- Holds two eye units in the tapered seats of a toy's face, from behind.
- Datum: egg's axis, z up from the table, front at −y, mm.
- Eye boards: 19.4 wide, 22.6 high, 1.2 thick. The middle of each back face is 33.65 from the axis at z 82.9; boards are turned ±19° from the front and lean up 16.5°.
- A plug 9.5 wide and 4.3 high stands on each board's back, 3 above its middle, and must go in and out with the clamp fitted.
- The face has two bosses on its centre line, ending at y −26, at z 69.3 and 96.3, with 1.6 pilot holes.
- Each unit weighs about 3 g; the toy may fall 0.8 m.
- Dry, indoors, out of sight.
- 100,000 a year.

Both boards can be held by one piece, since the two bosses lie between them. A column 4.6 mm wide joins the screw points, and two bars cross it, one at the upper margins of the boards and one at the lower. The plugs stay free between the bars.

The boards are turned and lean, while the bosses end in one upright plane. So the clamp is a flat plate 2 mm thick, and four small pads make up the difference: about 8 mm long at the bottom and 3 mm at the top. Their ends are cut to the slope of each board. They press 9.6 mm above and below its middle, which keeps it from rocking in its seat.

The material is ABS, injection moulded. With a flat back and all pads on one side, the mould needs no slide. Two 2 mm screws pass through 2.2 mm holes.

The model, in CadQuery:

```python
"""Eye clamp. Holds both eyes in their seats, by the upper and the lower margin of each board"""

from math import cos, radians, sin, tan
import cadquery as cq

R = 47.5
DRAFT = 0.7
BAND_Z1 = 42
CROWN_Z = 117.8
DOME = [(R, BAND_Z1), (47.2, 66), (44.5, 85), (40.7, 115.6), (16, CROWN_Z), (0, CROWN_Z)]
LENS_BACK = 3.6
EYE_ANGLE, EYE_Z, EYE_LEAN = 19, 84.3, 16.5
DIFFUSER_T, DIFFUSER_PINCH = 0.5, 0.1
BAFFLE_T = 3.8
EYE_BOARD = (19.4, 22.6)
EYE_SCREWS, CLAMP_Y, CLAMP_T, CLAMP_W, CLAMP_PAD, CLAMP_PAD_Y = [(0, 69.3), (0, 96.3)], -26, 2, 4.6, (3.6, 1.2), 9.6
BAFFLE_FRONT = LENS_BACK + DIFFUSER_T - DIFFUSER_PINCH
CLEAR = 2.2
BOARD_T = 1.2


def reach(z, depth):
    """How far before or behind the axis the dome lies there, so deep under the skin."""
    curve = cq.Edge.makeBezier([cq.Vector(x, y, 0) for x, y in DOME])
    start, end = 0.0, 1.0
    for _ in range(40):
        middle = (start + end) / 2
        tangent = curve.tangentAt(middle)
        point = curve.positionAt(middle) + cq.Vector(-tangent.y, tangent.x, 0) * depth
        if point.y < z:
            start = middle
        else:
            end = middle
    return point.x


def rib(long, wide, tip, root, x, z):
    """A drafted rib that runs to the front: long by wide at its tip."""
    more = 2 * abs(root - tip) * tan(radians(DRAFT))
    return (
        cq.Workplane("XZ", origin=(x, -tip, z))
        .rect(long, wide)
        .workplane(offset=root - tip)
        .rect(long + more, wide + more)
        .loft()
    )


def eye_place(side):
    """The middle of an eye board's face, with z outward: left (-1), right (1), or on the front meridian (0)."""
    outward = cq.Vector(0, -cos(radians(EYE_LEAN)), sin(radians(EYE_LEAN)))
    origin = cq.Vector(0, -reach(EYE_Z, BAFFLE_FRONT), EYE_Z) - outward * BAFFLE_T
    return cq.Location((0, 0, 0), (0, 0, 1), side * EYE_ANGLE) * cq.Location(cq.Plane(origin, (1, 0, 0), outward))


pads = [
    (eye_place(side) * cq.Location((0, y, -BOARD_T))).toTuple()[0]
    for side in (-1, 1)
    for y in (-CLAMP_PAD_Y, CLAMP_PAD_Y)
]
(_, low), (_, high) = EYE_SCREWS

ribs = [rib(*CLAMP_PAD, 2 - y, -CLAMP_Y, x, z) for x, y, z in pads]
clamp = ribs[0]
for other in ribs[1:]:
    clamp = clamp.union(other)

board = cq.Workplane(origin=(0, 0, -BOARD_T)).box(*EYE_BOARD, 5, centered=(True, True, False))
for side in (-1, 1):
    clamp = clamp.cut(cq.Workplane(obj=board.val().moved(eye_place(side))))

plate = (
    cq.Workplane("XZ", origin=(0, CLAMP_Y, (low + high) / 2))
    .slot2D(high - low + CLAMP_W, CLAMP_W, 90)
    .extrude(-CLAMP_T)
)
for (x, _, z), inward in zip(pads[2:], (1, -1)):
    plate = plate.union(
        cq.Workplane("XZ", origin=(0, CLAMP_Y, z + inward * (CLAMP_W / 2 - 1)))
        .rect(2 * x + CLAMP_PAD[0] + 1.5, CLAMP_W)
        .extrude(-CLAMP_T)
        .edges("|Y")
        .fillet(0.5)
    )
screws = (
    cq.Workplane("XZ", origin=(0, CLAMP_Y, 0))
    .pushPoints(EYE_SCREWS)
    .circle(CLEAR / 2)
    .extrude(-CLAMP_T)
)

result = clamp.union(plate.cut(screws))
```
